- Carries torque from a gearbox's last planet carrier to the customer's hub. Datum: the motor's mounting face, z = 0, plus outward.
- Hub: 12 mm bore, key 4 x 4 x 20 mm (DIN 6885, round ends), key's middle at z = 22.5; the shaft ends at z = 35.
- Two 6002 bearings, 15 mm bore, at z = -7.5 to 1.5 and -17.8 to -8.8, with a spacer between. Their inner rings are 20.4 mm outside.
- In front of them: a 0.5 mm shim, then a DIN 471 circlip for 15 mm, 1 mm thick.
- Carrier: z = -23.5 to -18.5, with a 12 mm hole that has a flat 4.5 mm from the axis, on the key's side.
- Loads: 4.3 N m, 300 N sideways at z = 22.5, 100 N endways, both directions of rotation.
- 1,500 a year.

The side load turns with respect to the shaft, so fatigue counts. I choose 42CrMo4, turned, with ground seats. Bending is highest near the step to 12 mm at z = 9: 300 N x 13.5 mm over 170 mm³ is 24 MPa, which is low for this steel.

The bearing seat is 15.004 mm, a light press. Behind it a collar 19 mm across and 0.7 wide stops the rear bearing; it stays inside the 20.4 mm inner ring and so clears the seal. The circlip groove, 14.3 mm across and 1.1 wide, ends at z = 3, where shim and clip bring it.

The rear stub is 12.03 mm across and presses into the carrier by 0.03 mm. Its flat carries the torque if the press slips. The keyway is 2.5 mm deep and 3.98 wide, so the key sits snugly and doesn't rock when the drive reverses.

The model, in build123d:

```python
"""Output shaft. z = 0 is level with the mounting face; the keyway looks along +x."""

from build123d import *

EDGE = 0.3  # chamfer of turned edges
PRESS = 0.03
SEAT = 0.004
OUT_BORE = 15
OUT_W = 9
OUT_FRONT = 1.5  # face of the front bearing, ahead of the mounting face
SHAFT_D, SHAFT_END, JOURNAL_END, SHAFT_CHAMFER = 12, 35, 9, 0.5
COLLAR_D, COLLAR_W, STUB_FLAT = 19, 0.7, 4.5
KEY_B, KEY_L, KEY_DEPTH, KEY_AT = 4, 20, 2.5, 22.5
KEYWAY_B = KEY_B - 0.02  # P9
SHIM_T = 0.5
CLIP_T, CLIP_GROOVE, CLIP_SLOT = 1, 14.3, 1.1
STOP_SLOT = 1.3
CARRIER_2_W = 5
X_OUT_BEARINGS = (OUT_FRONT - OUT_W, OUT_FRONT - 2 * OUT_W - STOP_SLOT)
X_COLLAR = X_OUT_BEARINGS[1] - COLLAR_W
X_CARRIER_2 = X_COLLAR - CARRIER_2_W
UP = (Align.CENTER, Align.CENTER, Align.MIN)


def disc(d, z0, z1, mode=Mode.ADD):
    with Locations((0, 0, z0)):
        Cylinder(d / 2, z1 - z0, align=UP, mode=mode)


def rims(builder, *places):
    """The round edges at each (diameter, z)."""
    circles = builder.edges().filter_by(GeomType.CIRCLE)
    return [e for e in circles for d, z in places if abs(2 * e.radius - d) < 0.001 and (e.arc_center - Vector(0, 0, z)).length < 0.001]


journal, groove = OUT_BORE + SEAT, OUT_FRONT + SHIM_T + CLIP_T
with BuildPart() as shaft:
    disc(SHAFT_D + PRESS, X_CARRIER_2, X_COLLAR)
    chamfer(rims(shaft, (SHAFT_D + PRESS, X_CARRIER_2)), EDGE)
    split(bisect_by=Plane.YZ.offset(STUB_FLAT), keep=Keep.BOTTOM)
    disc(COLLAR_D, X_COLLAR, X_OUT_BEARINGS[1])
    disc(journal, X_OUT_BEARINGS[1], groove - CLIP_SLOT)
    disc(CLIP_GROOVE, groove - CLIP_SLOT, groove)
    disc(journal, groove, JOURNAL_END)
    disc(SHAFT_D, JOURNAL_END, SHAFT_END)
    chamfer(rims(shaft, (journal, JOURNAL_END), (SHAFT_D, SHAFT_END)), SHAFT_CHAMFER)
    with BuildSketch(Plane.YZ.offset(SHAFT_D / 2 - KEY_DEPTH)):
        with Locations((0, KEY_AT)):
            SlotOverall(KEY_L, KEYWAY_B, rotation=90)
    extrude(amount=KEY_B, mode=Mode.SUBTRACT)

result = shaft.part
```
